This is the detachable outer part of a drone's right wing. It also carries a boom with two lift motors.

Datum: x forward, y outboard from the centreline, z up from the floor.

- It starts at a rib whose back is at y 307, where the chord is 275 mm, the nose at x 104 and the flat underside at z 127. The tip stays within y 1,000.
- Carbon tubes are glued in: 16 mm, from y 305 to 786, at x 8, z 138; and 10 mm, from y 307 to 472, at x -62, z 135. Joiner tubes from the inner wing slide into both, and the rear one ends at y 472.5.
- Ribs 3 mm thick tie these tubes together at y 393 and 466.
- Four boom bolts in 7 mm sleeves stand at x 26 and -94, 30 mm each side of a line that passes y 429 at x 0 and toes in by 1.1 degrees. Pads 18 x 20 mm lie under their heads, and the boom's saddle plate lies against the wing's underside.
- Aileron hinge line: x -108, y 447 to x -67, y 857, at z 133. Three 3 mm hinge pins, at y 495, 665 and 835, reach 15 mm forward of it.
- An aileron servo, 28.5 x 13 x 26 mm, goes in from below.
- A 3 mm foam lid lies flush in the underside and closes the bays.
- A tongue that locks the panel to the inner wing is glued in at x 30, from z 132.4 to 135.4, 20 mm wide and as far as y 350. A 3 mm plywood plate for the wing connector stands behind the root rib, between the tubes and up to z 147.
- Ultimate air load 122 N; boom thrust 58 N.
- 300 a year.

A mould suits this shape at 300 a year, and foam survives transport knocks. The tubes and ribs carry the loads, so the foam can be hollow: bays open downwards for one core, under a 4 mm skin. A slide from the root cores the nose as far as y 780. It draws along a line that rises 2 mm and comes 1 mm forward on the way to the root, since straight along y its far end would catch by about 1 mm.

The leading edge is straight and the chord tapers to about 217 mm at y 860, before a rounded tip that ends at y 903. The trailing edge is 3.2 mm thick so that it fills.

The main tube's channel is 16.1 mm wide for glue. Narrow slots take the ribs, and open towards the sleeves so that epoxy joins the two. The pads sink into flat-bottomed pockets in the top.

The aileron's notch leaves 2 mm at each end. Hinge holes are 3.1 mm wide and end 16 mm forward of the hinge line, which makes them 15.4 mm deep in the foam. Between hole and bay 12.6 mm of solid foam remains at the middle hinge, and 11.7 mm at the outer one.

The part in build123d (millimetres):

```python
"""Outer panel right. It is drawn as the left panel, with y outboard, and mirrored at the end, so the result lies at negative y."""

import functools
import math
from collections import namedtuple
from build123d import *

SIDES = (1, -1)
GLUE = 0.1
PLY = 3
WING_Z = 127  # underside
LEAD_X = 104
JOINT_Y = 305
RIB_T = 2
PANEL_Y = JOINT_Y + RIB_T + GLUE
ROOT_CHORD, TAPER = 275, 0.104
THICK, NOSE_RISE, FLAT_FROM = 0.11, 0.04, 0.15  # thickness, the nose's height and the start of the flat are parts of the chord
TRAIL_T = 3.2  # trailing edge, blunt enough for the foam to fill
CROWN = [(0.008, 0.12), (0.03, 0.29), (0.07, 0.5), (0.13, 0.71), (0.21, 0.88), (0.31, 0.98), (0.42, 1), (0.55, 0.9), (0.7, 0.68), (0.85, 0.37)]
CHIN = [(0.05, 0.28), (0.22, 0.6), (0.56, 0.9), (1, 1)]
TIP = [(860, 0, 0, 1), (872, 4, 0, 0.95), (882, 12, 1, 0.82), (891, 24, 2, 0.63), (898, 39, 3, 0.4), (903, 56, 4, 0.17)]
LOCK_X = 30
AILERON_ROOT, AILERON_TIP, AILERON_Z = (-108, 447), (-67, 857), 133  # the hinge line
SWEEP = math.degrees(math.atan2(AILERON_TIP[0] - AILERON_ROOT[0], AILERON_TIP[1] - AILERON_ROOT[1]))
Spar = namedtuple("Spar", "x d length joiner_length play")  # a joiner is ground under the bore by its play
MAIN, REAR = Spar(8, 16, 480, 300, 0.1), Spar(-62, 10, 165, 945, 0.2)
JOINER_FLOAT = 0.8
SKIN_T, LID_T = 4, 3
LID_Z = WING_Z + LID_T
LID_FRONT, LID_REAR, INNER_LID_REAR = 66, -74, -124
OUTER_LID = [(LID_FRONT, PANEL_Y), (LID_FRONT, 858), (-46, 858), (LID_REAR, 560), (LID_REAR, 385), (INNER_LID_REAR, 385), (INNER_LID_REAR, PANEL_Y)]
DUCT_X, DUCT_END = (-53.5, -4.5), 531
WING_BAYS = [[(-6, 580), (-6, 690), (-55, 690), (-66, 580)], [(-6, 698), (-6, 785), (-46, 785), (-54, 698)], [(61, 795), (61, 851), (-40, 851), (-45, 795)],
             [(61, 475), (61, 640), (21, 640), (21, 475)], [(61, 648), (61, 785), (21, 785), (21, 648)], [(61, 313), (61, 467), (44, 467), (44, 313)],
             [(-72, 313), (-72, 380), (-119, 380), (-119, 313)]]
LEAD_CORE = [(JOINT_Y, [(70, 131.5), (92, 135), (92, 142.5), (70, 148.5)]), (780, [(70, 131.5), (90, 133.5), (90, 140), (70, 145)])]  # the outer panel's nose is cored from the root
PLUG_PLATE_TOP = 147
TONGUE_ROOT_W = 20
TONGUE_Y = (270, 350)
TONGUE_T = 3.04
NUT_PLATE_T = 1.9
LOCK_PLAY = 0.5
TONGUE_Z = LID_Z + LOCK_PLAY + NUT_PLATE_T
BOOM_Y = 429
TOE_IN = 1.1
BOLT_X, BOLT_Y = (26, -94), 30
PAD_SIZE = (18, 20)
PAD_Z = (154, 141)
SLEEVE_D = 7
BOOM_RIB_Y = (393, 466)
RIB_LAND = 14
RIB_CROWN = [(19, 151.5), (-6, 150.5), (-50, 146), (-66, 143.5)]
TAIL_Z = 58
ELEVATOR_X = -721
RUDDER_X = -716
HINGE_GAP = 0.6
END_GAP = 2
HINGE_HOLE = 3.1
HINGE_DEPTH = 16
AILERON_HORN_Y, ELEVATOR_HORN_Y, RUDDER_HORN_Z = 571, -29, 126
SERVO, SERVO_EARS = (28.5, 13, 26), (40, 2.2)  # a 17 g servo's case and ears
SERVO_AXIS = 6.5
SERVO_UP = 7
SERVO_COLLAR = 11
ARM_PLANE = 13.7
Linkage = namedtuple("Linkage", "name frame servo_x servo_z hand turn throw")


def mirrored(place):
    """The place on the other side of the aircraft, for a piece that is alike to both its sides."""
    (x, y, z), (a, b, c) = place.position, place.orientation
    return Location((x, -y, z), (-a, b, -c))


def aileron_hinge(y):
    return Pos(AILERON_ROOT[0] + (y - AILERON_ROOT[1]) * math.tan(math.radians(SWEEP)), y, AILERON_Z) * Rot(0, 0, -SWEEP)


def elevator_hinge(y):
    return Pos(ELEVATOR_X, y, TAIL_Z)


def rudder_hinge(z):
    return Pos(RUDDER_X, 0, z) * Rot(90, 0, 0)


def servo_place(link):
    return link.frame * Pos(link.servo_x, -link.hand * ARM_PLANE, link.servo_z) * Rot(-90 * link.hand, 0, 0)


LINKAGES = [
    Linkage("left aileron", aileron_hinge(AILERON_HORN_Y), 75, LID_Z + SERVO[1] / 2 - AILERON_Z, 1, 0, 20),
    Linkage("right aileron", mirrored(aileron_hinge(AILERON_HORN_Y)), 75, LID_Z + SERVO[1] / 2 - AILERON_Z, -1, 0, 20),
    Linkage("elevator", elevator_hinge(ELEVATOR_HORN_Y), 56, -20, -1, 180, 20),
    Linkage("rudder", rudder_hinge(RUDDER_HORN_Z), 232, -18, 1, 0, 25),
]
SERVO_PLACES = [servo_place(link) * Rot(0, 0, link.turn) for link in LINKAGES]
AILERON_HINGES = [aileron_hinge(y) for y in (495, 665, 835)]
BOOM = Pos(0, BOOM_Y, 0) * Rot(0, 0, -TOE_IN)
BOLTS = [[BOOM * Pos(x, s * BOLT_Y, 0) for s in SIDES] for x in BOLT_X]  # front pair, rear pair
ON_FLOOR = (Align.CENTER, Align.CENTER, Align.MIN)


def curve(points, start, end):
    """A spline through points at even steps, leaving and arriving in the given directions."""
    points = [Vector(p) for p in points]
    ways = [Vector(start).normalized() * (points[1] - points[0]).length, Vector(end).normalized() * (points[-1] - points[-2]).length]
    return Edge.make_spline(points, ways, parameters=list(range(len(points))), scale=False)


def chord(y):
    return ROOT_CHORD - TAPER * max(y - PANEL_Y, 0)


def chord_z(x, y):
    """Height of the wing's chord plane, where its moulds part."""
    return WING_Z + TRAIL_T / 2 + NOSE_RISE * (x - LEAD_X + chord(y))


def wing_section(y, ahead=0, aft=0, rake=0, full=1, skin=0):
    """The wing's section at y. ahead and aft lengthen the chord, rake draws its rear inboard, full thins it, skin thickens it."""
    lead, trail = LEAD_X + ahead + skin, LEAD_X - chord(y) - aft - skin
    hump = THICK * chord(y) - TRAIL_T - 0.63 * NOSE_RISE * chord(y)

    def point(u, over):
        return Vector(lead + (trail - lead) * u, y - rake * u, chord_z(min(lead + (trail - lead) * u, LEAD_X), y) + over)

    def under(u, part):
        x = min(lead + (trail - lead) * u, LEAD_X)
        return point(u, (WING_Z - chord_z(x, y)) * part * full - skin * part)

    nose, top, bottom = point(0, 0), point(1, TRAIL_T / 2 + skin), point(1, -TRAIL_T / 2 - skin)
    crown = [nose, *(point(u, (hump * full + TRAIL_T / 2 * min(4 * u, 1)) * h + TRAIL_T / 2 * u * (1 - h) + skin * min(3 * h, 1)) for u, h in CROWN), top]
    chin = [nose, *(under(FLAT_FROM * u, h) for u, h in CHIN)]
    return Wire([curve(crown, (0, 0, 1), top - crown[-2]), Edge.make_line(top, bottom), Edge.make_line(bottom, chin[-1]), curve(chin, (0, 0, -1), bottom - chin[-1])])


@functools.cache
def outer_wing():
    """The left outer panel with its aileron."""
    main = Solid.make_loft([wing_section(PANEL_Y), wing_section(TIP[0][0])], ruled=True)
    return main.fuse(Solid.make_loft([wing_section(y, -back, 0, rake, full) for y, back, rake, full in TIP])).solid()


def rounded(points, radius):
    face = Face(Wire.make_polygon(points))
    return face.fillet_2d(radius, face.vertices()) if radius else face


def side_view(points, y=0, radius=0):
    """A face of (x, z) points in the plane at y."""
    return rounded([(x, y, z) for x, z in points], radius)


def plan_view(points, z=0, radius=0):
    return rounded([(x, y, z) for x, y in points], radius)


def across(points, y0, y1, radius=0):
    """A prism of (x, z) points that runs from y0 to y1."""
    return Solid.extrude(side_view(points, y0, radius), (0, y1 - y0, 0))


def upright(points, z0, z1, radius=0):
    return Solid.extrude(plan_view(points, z0, radius), (0, 0, z1 - z0))


def block(x, y, z):
    """A box between pairs of coordinates."""
    return Solid.make_box(*(abs(b - a) for a, b in (x, y, z)), Plane((min(x), min(y), min(z))))


def about(middle, size):
    return middle - size / 2, middle + size / 2


def spar_z(spar):
    return LID_Z + spar.d / 2


def hinge_holes(places, way):
    """Drilled holes for the hinge points: forward into the fixed piece (1) or aft into the control surface (-1)."""
    return [place * Solid.make_cylinder(HINGE_HOLE / 2, HINGE_DEPTH, Plane((0, 0, 0), z_dir=(way, 0, 0))) for place in places]


def spar_channel(spar, d, y0, y1):
    """A round-topped channel that is open to the wing's underside."""
    with BuildPart() as channel:
        with BuildSketch(Plane.XZ.offset(-y1)):
            with Locations((spar.x, spar_z(spar))):
                Circle(d / 2)
                Rectangle(d, spar_z(spar) - WING_Z + 1, align=(Align.CENTER, Align.MAX))
        extrude(amount=y1 - y0)
    return channel.part


def lock_pocket(wide, ends, top, play):
    return block(about(LOCK_X, wide + 2 * play), ends, (WING_Z, top + play))


def plug_plate_pocket(side):
    """From spar to spar, inboard (-1) or outboard (1) of the joint. Its wall backs the plate."""
    return block((REAR.x, MAIN.x), (JOINT_Y, JOINT_Y + side * (RIB_T + PLY + GLUE)), (WING_Z, PLUG_PLATE_TOP + GLUE))


@functools.cache
def outer_panel_outside():
    with BuildPart() as panel:
        add(outer_wing())
        notch = aileron_hinge(AILERON_HORN_Y) * block((-90, HINGE_GAP), (-400, 400), (-20, 20))
        add(notch & block((-200, 0), (AILERON_ROOT[1] - END_GAP, AILERON_TIP[1] + END_GAP), (100, 170)), mode=Mode.SUBTRACT)
        for pair, z in zip(BOLTS, PAD_Z):
            with Locations([place * Pos(0, 0, z) for place in pair]):
                Box(PAD_SIZE[0] + 0.4, PAD_SIZE[1] + 0.4, 10, align=ON_FLOOR, mode=Mode.SUBTRACT)
                Cylinder(SLEEVE_D / 2 + GLUE / 2, 2 * (z - WING_Z + 1), mode=Mode.SUBTRACT)
    return panel.part


def boom_rib_outline(grow=0):
    """(x, z): it stands on the saddle plate, with a land under each pad."""
    (front_from, front), (rear, rear_to) = (about(x, RIB_LAND + 2 * grow) for x in BOLT_X)
    crown = [(min(x, front_from), z + grow) for x, z in RIB_CROWN]
    return [(rear, WING_Z - grow), (front, WING_Z - grow), (front, PAD_Z[0] + grow), (front_from, PAD_Z[0] + grow), *crown, (rear_to + 4, PAD_Z[1] + grow), (rear, PAD_Z[1] + grow)]


@functools.cache
def outer_panel_rooms():
    root = PANEL_Y - 1
    ceiling = Solid.make_loft([wing_section(PANEL_Y), wing_section(TIP[0][0])], ruled=True).translate((0, -2, -SKIN_T))
    case, ears, top = (SERVO_UP - SERVO[2] - 3, SERVO_COLLAR), (-GLUE, SERVO_EARS[1] + GLUE), (-SERVO[1] / 2 - GLUE, SERVO[1] / 2 + 1)
    middle = SERVO_AXIS - SERVO[0] / 2
    with BuildPart() as rooms:
        add(block(DUCT_X, (root, DUCT_END), (WING_Z, 170)))
        add([upright(bay, WING_Z, 170, 4) for bay in WING_BAYS])
        add(ceiling, mode=Mode.INTERSECT)
        add(upright([(x + math.copysign(GLUE, x), root if y == PANEL_Y else y + GLUE) for x, y in OUTER_LID], WING_Z - 1, LID_Z))
        add([spar_channel(spar, spar.d + GLUE, root, end) for spar, end in ((MAIN, PANEL_Y + MAIN.length + 1), (REAR, REAR.joiner_length / 2 + JOINER_FLOAT))])
        add(lock_pocket(TONGUE_ROOT_W, (root, TONGUE_Y[1] + GLUE), TONGUE_Z + TONGUE_T, GLUE))
        add(plug_plate_pocket(1))
        add([across(boom_rib_outline(GLUE), *about(y, PLY + 2 * GLUE)) for y in BOOM_RIB_Y])
        for pair, z in zip(BOLTS, PAD_Z):
            add([block(about(bolt.position.X, SLEEVE_D - 1), (bolt.position.Y, y), (WING_Z - GLUE, z + GLUE)) for bolt, y in zip(pair, BOOM_RIB_Y[::-1])])  # epoxy from sleeve to rib
        add([SERVO_PLACES[0] * block(x, top, z) for x, z in ((about(middle, SERVO[0] + 2 * GLUE), case), (about(middle, SERVO_EARS[0] + 1), ears), ((-12, 12), (SERVO_COLLAR - 1, ARM_PLANE + 4)))])
    return rooms.part


def lead_core():
    return Solid.make_loft([side_view(points, y, 2).outer_wire() for y, points in LEAD_CORE], ruled=True)


@functools.cache
def make_outer_panel_left():
    with BuildPart() as panel:
        add(outer_panel_outside())
        add([outer_panel_rooms(), lead_core()], mode=Mode.SUBTRACT)
        add(hinge_holes(AILERON_HINGES, 1), mode=Mode.SUBTRACT)
    return panel.part


with BuildPart() as panel:
    mirror(make_outer_panel_left(), about=Plane.XZ)

result = panel.part
```
